Inside an electric linear actuator, a stepper motor turns a lead screw through this piece, which also passes the thrust to a bearing. Distances are from the motor's mounting face. The motor's D-shaft, 6.35 across with its flat 2.675 from the axis, ends at 21. A 6804 bearing (20 × 32 × 7) sits from 5 to 12. The screw's 12 mm shoulder rests at 41, and from it an 8 mm tail, 12 long, reaches back, with a 3.1 mm cross hole 6 mm from the shoulder. The screw must be able to tilt slightly to follow its nut. From 12 on, the actuator's barrel, a tube of 28 mm bore, surrounds the piece; below the bearing the housing's bore is 29 mm, and the motor's pilot stands 1.6 mm up from its face. Thrust is up to 600 N either way, torque 0.55 N m. Forty a year.

Shaft bore and bearing seat must share an axis, or the screw wobbles. So both are cut in one chucking, from 303 bar.

Thrust goes both ways through the bearing. Toward the motor, a step from 20 to 23 mm at 12 rests on the inner ring. Away from it, a circlip in a 19 mm groove just under the bearing takes over; 600 N on the groove's 0.5 mm shoulder is 20 MPa. The seat is 20.01 mm, a light press.

An M4 set screw at 18 bears on the shaft's flat, where the shaft still has 3 mm to go.

The screw's tail sits in an 8.2 mm socket, 13.5 deep, on a 3 mm cross pin at 35. The 0.2 mm of play lets the screw rock on the pin by 1 degree. An end face at 41 would lie flat on the screw's shoulder, and hold the screw square in push. So the face stops at 40.5, and the pin takes the thrust both ways. Of the 0.5 mm gap, the pin's play in its hole takes 0.05 and the rocking 0.1. The pin sees 600 N over two sections: 42 MPa. At 23 mm outside, the body clears the tube by 2.5 mm.

The part in build123d (millimetres):

```python
"""Coupling."""

from build123d import *

LEAD_IN = 0.5
JOURNAL_PRESS = 0.01
B6001, B6006, B6804 = (12, 28, 8), (30, 55, 13), (20, 32, 7)  # ball bearings: bore, outside, width
AXLE_D, SPINDLE_D, COUPLING_D = (size[0] + JOURNAL_PRESS for size in (B6001, B6006, B6804))
NEMA_SHAFT = 6.35
THRUST_T = 15
BARREL_SPIGOT = (31.9, 3)  # enters the bearing's seat: it centres the screw in the barrel, and shuts the bearing in
BEARING_TOP = THRUST_T - BARREL_SPIGOT[1]
COUPLING_L, COUPLING_SET_Z, COUPLING_PIN_Z, SCREW_TAIL = 41, 18, 35, (8, 12)
SCREW_SOCKET = 8.2
SCREW_GAP = 0.5  # from the end face to the screw's shoulder at COUPLING_L: the screw rocks and pushes on its pin alone
COUPLING_OUT = [(COUPLING_D, 2.2, LEAD_IN), (COUPLING_D, BEARING_TOP), (23, BEARING_TOP, 0.3), (23, COUPLING_L - SCREW_GAP, LEAD_IN)]
COUPLING_GROOVE = (19, 1.3)  # DIN 471, 20 x 1.2
CUT = Mode.SUBTRACT


def chamfered(outline, bore=False):
    """A turned outline with its chamfers drawn out as points."""
    points = []
    for k, (d, z, *edge) in enumerate(outline):
        if not edge:
            points.append((d, z))
            continue
        face = (d + (2 if bore else -2) * edge[0], z)
        starts = k == 0 or outline[k - 1][1] == z
        points += [face, (d, z + edge[0])] if starts else [(d, z - edge[0]), face]
    return points


def turned(outline, bore=None):
    """Half the section of a turned piece, in the XZ plane."""
    inside = chamfered(bore, True) if bore else [(0, outline[0][1]), (0, outline[-1][1])]
    with BuildSketch(Plane.XZ) as section:
        Polygon(*[(d / 2, z) for d, z in chamfered(outline) + inside[::-1]], align=None)
    return section.sketch


def drilled(plane, points, d, depth, both=False):
    """Round holes into the piece that is being built, along the plane's normal."""
    extrude(Sketch([(plane * Pos(*p) * Face(Wire.make_circle(d / 2))) for p in points]), depth, dir=plane.z_dir, both=both, mode=CUT)


with BuildPart() as coupling:
    revolve(turned(COUPLING_OUT), Axis.Z)
    with BuildSketch(Plane.XY.offset(BEARING_TOP - B6804[2])):
        Circle(B6804[0])
        Circle(COUPLING_GROOVE[0] / 2, mode=CUT)
    extrude(amount=-COUPLING_GROOVE[1], mode=CUT)
    drilled(Plane.XY, [(0, 0)], NEMA_SHAFT + 0.02, COUPLING_L)
    drilled(Plane.XY.offset(COUPLING_L), [(0, 0)], SCREW_SOCKET, -SCREW_TAIL[1] - 2)
    drilled(Plane.YZ, [(0, COUPLING_SET_Z)], 4, B6804[0])
    drilled(Plane.XZ, [(0, COUPLING_PIN_Z)], 3, B6804[0], both=True)

result = coupling.part
```
